Here is the top of a robot's upper arm: the piece between a rotary drive and the two plates that form the arm.

Zero is the drive's output face, z up, y to the rear. The output has a 58 mm pilot, 1.5 mm high, and six M5 threads on a 40 mm circle, the first at 30° from x. The drive's housing is 88 mm across. The arm plates are 5 mm thick aluminium and hang upright, with their inner faces at x = ±30. Their top edge is at z = −9, where they run from y −16 to +36. The elbow's actuator swings between them: with the elbow 10° back, the end of its travel, the screw lugs on its barrel come forward to y = 25.94 at x = ±22.5, z = −39.

The drive twists the arm with up to 120 N m, and the load in the hand bends it with up to 120 N m fore and aft. Nothing may work loose under reversing loads. A straight key must reach the six screws from below before the arm's lower parts go on. Sixty a year.

A disc on the drive and two lugs down to the plates are all it needs. I mill it in one piece from 7075-T6, so no joint lies between flange and lugs.

The disc is 90 mm across and 9 mm thick, with a 58 mm recess for the pilot. The lugs are 42 mm wide and 44 mm long, with their outer faces at x ±30. Their thickness is set by the six screws: the heads reach x = 21.6, so 7.5 mm lugs clear them by 0.9 mm, and the key has a free way between. Left square, their inner rear edges, at x ±22.5 and y 26, would foul the screw lugs of the elbow's actuator by 0.06 mm at the end of its travel. These two edges therefore have a 2 mm chamfer, which leaves over 1 mm of air.

Screws alone could slip under reversing loads, so each lug has two 8 mm dowel holes, set diagonally 35 mm apart, besides three M5 threads. Half of the bending, 60 N m, puts 60 / 0.035 = 1.7 kN on a dowel, or about 30 MPa over 7 mm of lug. The twist pushes the two lugs opposite ways with 120 / 0.06 = 2 kN each, another 1 kN on a dowel. Both at once make about 2.7 kN, or 48 MPa, which 7075-T6 bears easily. The dowel holes are reamed together with those of the plates, which then stay with their head.

The model, in CadQuery:

```python
"""Arm head. Sits on the drive's output flange; its two lugs carry the arm plates.

Zero is here the shoulder's centre, 147 mm above the drive's output face.
"""

import cadquery as cq

CLEAR = {5: 5.5}

# The medium strain wave module. z runs from its output face to its rear.
MEDIUM_OUTSIDE = 88
MEDIUM_END = 92  # the housing's rear face
MEDIUM_FLANGE_D = 58
MEDIUM_OUT_BOLTS = (5, 40, 6)  # thread, circle, count

PILOT = 1.5
FLANGE_COVER = 8
FOOT_PROUD = 3

HIP_FOOT = MEDIUM_OUTSIDE / 2 + FOOT_PROUD
YAW_Z = -(HIP_FOOT + FLANGE_COVER + MEDIUM_END)
ARM_FLANGE = 9
ARM_INSIDE = 30
ARM_BOLTS = [(20, YAW_Z - 18), (20, YAW_Z - 31), (-8, YAW_Z - 46)]
ARM_DOWELS, ARM_DOWEL = [(-7, YAW_Z - 18), (17, YAW_Z - 44)], (8, 12)  # they carry the plates' moment

under = YAW_Z - ARM_FLANGE
lug_inner = ARM_INSIDE - 7.5

# A chamfer clears the screw lugs of the elbow's actuator
lug = (
    cq.Workplane("XY", origin=(0, 0, under))
    .polyline([
        (lug_inner, -16),
        (ARM_INSIDE, -16),
        (ARM_INSIDE, 26),
        (lug_inner + 2, 26),
        (lug_inner, 24),
    ])
    .close()
    .extrude(-44)
)

head = (
    cq.Workplane("XY", origin=(0, 0, under))
    .circle((MEDIUM_OUTSIDE + 2) / 2)
    .extrude(ARM_FLANGE)
    .union(lug)
    .union(lug.mirror("YZ"))
)

# The pilot recess and screw holes by which the piece sits on the module's output flange
thread, circle, count = MEDIUM_OUT_BOLTS
head = (
    head.faces(">Z")
    .workplane(origin=(0, 0, YAW_Z))
    .circle(MEDIUM_FLANGE_D / 2)
    .cutBlind(-PILOT)
    .faces(">Z")
    .workplane(origin=(0, 0, YAW_Z))
    .polarArray(circle / 2, 180 / count, 360, count)
    .circle(CLEAR[thread] / 2)
    .cutBlind(-ARM_FLANGE)
)

bolt_holes = cq.Workplane("YZ").pushPoints(ARM_BOLTS).circle(5 / 2).extrude(50, both=True)
dowel_holes = cq.Workplane("YZ").pushPoints(ARM_DOWELS).circle(ARM_DOWEL[0] / 2).extrude(50, both=True)

result = head.cut(bolt_holes).cut(dowel_holes)
```
